- Cools a drone's 4 W video unit and closes the top of an air duct in the belly, so that salty air stays away from the electronics.
- Datum: tops of four screw bosses, z = 0, with the origin midway between them. Bosses at x = ±25, y = ±15.3, for 2.2 mm screws; x points to the rear.
- The video unit, 36 x 34 mm, is bonded on top at the origin.
- Duct below: 25.6 mm wide inside, centred, with 1.2 mm walls. Its rear wall's inner face is at x = 28; in front it ends at the camera bay's wall, x = -31.1. Depth at least 6.2 mm.
- A 25 x 25 x 5 mm blower, 0.45 l/s, is bonded underneath at x = -16.5 and blows rearward. Its two thin wires come up at the front edge, y = -9.
- 10,000 needed yearly.

Roof and heat sink can be one part, so I die cast a 1.5 mm plate of 61 x 38 mm in A380. It spans the duct's side walls and reaches past the rear one. At the front the bare casting wouldn't close the duct: it needs some play to drop in, which leaves a slit of about 0.6 mm along the camera bay's wall, and the notch for the blower's wires is open too. So once the plate is screwed down, both are filled from above with a bead of non-sag neutral-cure silicone, from side wall to side wall and round the wires. That adds a step by hand to each drone, and the bead has to be cut before the plate can come out again.

The air itself is no bottleneck: 0.45 l/s carries 4 W with about 7 K of warming. What's missing is surface. Seven fins start 2 mm behind the blower's mouth and run 27.5 mm along the flow. At 5.3 mm deep they add about 2,000 mm² and stop roughly 0.9 mm above the duct's floor. I estimate 33 K of rise at the video unit, to be tested.

The fins are 1 mm thick at the tip and drafted 3.5 degrees, so they leave the die and still have about 1.8 mm between them at the root. The screw holes and the notch for the blower's wires are cast in, which leaves no drilling. Paint guards against salt.

The model, in CadQuery:

```python
"""Heat spreader. A die-cast plate with fins underneath."""

import math
import cadquery as cq


def tan(degrees):
    return math.tan(math.radians(degrees))


def row(count, pitch):
    return [pitch * (k - (count - 1) / 2) for k in range(count)]


def post(x, y, z0, z1, d, draft=0.5):
    """A round post or core pin: d across at z0, growing by its draft toward z1."""
    grown = d / 2 + abs(z1 - z0) * tan(draft)
    return cq.Solid.makeCone(d / 2, grown, abs(z1 - z0), cq.Vector(x, y, z0), cq.Vector(0, 0, z1 - z0))


def pad(x0, x1, y0, y1, z0, z1, radius, draft=0.5):
    """A block with the given outline at z0 that grows by its draft toward z1; a negative draft shrinks it."""
    grow = abs(z1 - z0) * tan(draft)
    start = cq.Sketch().rect(x1 - x0, y1 - y0).vertices().fillet(radius).reset()
    end = cq.Sketch().rect(x1 - x0 + 2 * grow, y1 - y0 + 2 * grow).vertices().fillet(radius + grow).reset()
    return (
        cq.Workplane("XY", origin=((x0 + x1) / 2, (y0 + y1) / 2, z0))
        .placeSketch(start, end.moved(cq.Location(cq.Vector(0, 0, z1 - z0))))
        .loft(ruled=True)
    )


CLEAR_D = 2.5
SPREADER_T = 1.5
SPREADER_X = -45
SPREADER_SIZE = (61, 38)
SPREADER_HOLES = [(SPREADER_X + x, y) for x in (-25, 25) for y in (-15.3, 15.3)]
FINS, FIN_PITCH, FIN_X, FIN_H = 7, 3.4, (-47, -19.5), 5.3  # with the blower, 4 W warm the video unit by about 33 K
BLOWER_LEAD_Y = -9

long, wide = SPREADER_SIZE
part = pad(-long / 2, long / 2, -wide / 2, wide / 2, SPREADER_T, 0, 3, -3)
for y in row(FINS, FIN_PITCH):
    part = part.union(pad(FIN_X[0] - SPREADER_X, FIN_X[1] - SPREADER_X, y - 0.5, y + 0.5, -FIN_H, 0, 0.45, 3.5))

# fin roots, on the underside of the plate
underside = part.faces("|Z").faces(">Z[-2]").val()
part = part.newObject([edge for root in underside.innerWires() for edge in root.Edges()]).fillet(0.5)

for x, y in SPREADER_HOLES:
    part = part.cut(cq.Workplane(obj=post(x - SPREADER_X, y, SPREADER_T, 0, CLEAR_D + 0.1, 5)))

# way for the blower's lead; silicone fills it and the slit ahead of the plate at assembly
part = part.cut(pad(-long / 2 - 3, 2 - long / 2, BLOWER_LEAD_Y - 1.5, BLOWER_LEAD_Y + 1.5, SPREADER_T, 0, 1, 5))

result = part
```
